A hardened 1.49 mm gear pin is fixed at its foot, and its upper end needs support in a servo's plastic roof. Please design the piece between pin and roof.

The roof is glass-filled PBT. It has a round boss there, 4.8 mm across, which gives you 2.65 mm of depth from its lower face. The pin enters from below and reaches 2.35 mm above that face. Just under it, a pinion with a 1.5 mm bore turns on the pin at up to 187 rpm and may rub upwards.

At stall the gears push the pin's end sideways with about 115 N. The roof comes off for repairs, so the pin has to slide out and find its way back in. 5,000 a year.

Against bare plastic, the pin would press with 115 / (1.49 x 2.35) = 33 MPa. A bush of 3 mm diameter and 2.65 mm length spreads the same load to 115 / (3 x 2.65) = 14 MPa, and still leaves 0.9 mm of boss round it.

Brass turns cleanly from rod and runs well against a greased pinion, so the lower face can serve as the thrust face. The bore is reamed to 1.5 mm. That is 0.01 mm over the pin: close enough to hold it upright, and free enough to lift off.

A 0.2 mm chamfer at the bottom of the bore guides the pin in when the roof is lowered. The upper outside edge has the same chamfer, to start the bush in its seat. Its outside is knurled near the lower end to grip the plastic, and the plain part above acts as a pilot.

The model, in FreeCAD:

```python
"""Centre bush."""

import FreeCAD as App
import Part
from FreeCAD import Vector

CASE_H = 26
WALL = 1
END_FLOAT = 0.2
PINION_TOP = 22.25
BREAK = 0.1  # half the width of the bush's chamfers
CENTRE_BORE = 1.5
BUSH_D = 3
BUSH_Z = PINION_TOP + END_FLOAT / 2
BUSH_L = CASE_H - WALL - BUSH_Z


def turned(profile):
    """Round piece from its half section (radius, height)."""
    points = [Vector(r, 0, z) for r, z in profile]
    section = Part.Face(Part.makePolygon(points + points[:1]))
    return section.revolve(Vector(0, 0, 0), Vector(0, 0, 1), 360)


bore_d = CENTRE_BORE

bore_r = bore_d / 2
bush = turned([
    (bore_r + 2 * BREAK, 0),
    (BUSH_D / 2, 0),
    (BUSH_D / 2, BUSH_L - 2 * BREAK),
    (BUSH_D / 2 - 2 * BREAK, BUSH_L),
    (bore_r, BUSH_L),
    (bore_r, 2 * BREAK),
])

result = bush
Part.show(result)
```
